An aluminium instrument panel in a moving cockpit, 1,100 mm wide, is held at its middle by a console and needs a support to the deck 250 mm to each side; that makes four a year. In side view, with the deck's surface as zero height, the panel's back face runs from a lower edge 410 mm up to an upper edge 780 mm up and 55 mm further forward. Each support carries about 12 kg of panel and instruments through constant shaking, and instrument bodies behind the panel begin 290 mm from the centre.

The space between the instruments decides the form: a thin upright plate at 250 mm passes 40 mm inboard of the outer instrument bodies.

One edge follows the panel's back for its full height, so the panel is held along a line and cannot drum there. Outboard of each stay, 300 mm of panel with the outer instruments stand free, and can still shake. The foot is 120 mm long and begins directly below the panel's top edge. From there the plate stays 112 to 120 mm deep up to the panel's lower edge, then tapers to nothing at the top, where there is hardly any load left to carry.

At 12 kg the stress is small; stiffness matters more. A plate this deep is stiff fore and aft, and the console holds the panel sideways.

I use 5 mm 5052 aluminium, which welds to the panel and deck. It is laser-cut, its edges are broken where a hand can meet them, and it is painted after welding.

The model, in build123d:

```python
"""Panel stay, drawn flat: x runs forward and y up. The deck's surface lies at y = 2150, and the foot begins at x = 2925."""

import math
from build123d import *

Z = Vector(0, 0, 1)
LOW = (Align.CENTER, Align.CENTER, Align.MIN)
EDGE_BREAK, SHORT_CUT = 0.25, 180  # large plates are deburred by hand round their rims, and in windows and slots whose cut is longer than this; small plates are tumbled
COCKPIT_Z = 2150


def tan(degrees):
    return math.tan(math.radians(degrees))


def facing(point, normal):
    return Plane(Vector(point), z_dir=Vector(normal))


def drill(holes):
    for hole in holes:
        with Locations(facing(hole.at, hole.way)):
            Cylinder(hole.drill / 2, hole.drilled, align=LOW, mode=Mode.SUBTRACT)
            if hole.thread:
                Cylinder(hole.thread[0] / 2, hole.depth, align=LOW, mode=Mode.SUBTRACT)
            if hole.blind:
                with Locations((0, 0, hole.drilled)):
                    Cone(hole.drill / 2, 0, hole.drill / 2 / tan(59), align=LOW, mode=Mode.SUBTRACT)


def plate(outline, thickness, corner=0, windows=(), holes=()):
    """A flat piece on z = 0. outline: (length, width), or its corners; windows: (x, y, diameter) or (x, y, length, width, corner radius)."""
    with BuildPart() as piece:
        with BuildSketch() as blank:
            if isinstance(outline[0], tuple):
                area = sum(a[0] * b[1] - b[0] * a[1] for a, b in zip(outline, (*outline[1:], outline[0])))
                Polygon(*(outline if area > 0 else outline[::-1]), align=None)
            else:
                Rectangle(*outline)
            if corner:
                fillet(blank.vertices(), corner)
            cut_windows(windows)
        extrude(amount=thickness, dir=Z)
        drill(holes)
    return piece.part


def cut_windows(windows, mode=Mode.SUBTRACT):
    for x, y, *size in windows:
        with Locations((x, y)):
            if len(size) == 1:
                Circle(size[0] / 2, mode=mode)
            else:
                RectangleRounded(*size, mode=mode)


CONSOLE_T = 5
CONSOLE_SIDE = ((2330, COCKPIT_Z), (3080, COCKPIT_Z), (3080, 2800), (2925, 2930), (2870, 2560), (2870, 2500), (2330, 2410))
blank = plate(((CONSOLE_SIDE[3][0], COCKPIT_Z), (CONSOLE_SIDE[3][0] + 120, COCKPIT_Z), *CONSOLE_SIDE[3:5]), CONSOLE_T)

with BuildPart() as piece:
    add(blank)
    flats = piece.faces().filter_by(Plane.XY).sort_by(Axis.Z)
    chamfer([edge for face in (flats[0], flats[-1]) for wire in face.wires() if wire.length > SHORT_CUT for edge in wire.edges()], EDGE_BREAK)

result = piece.part
```
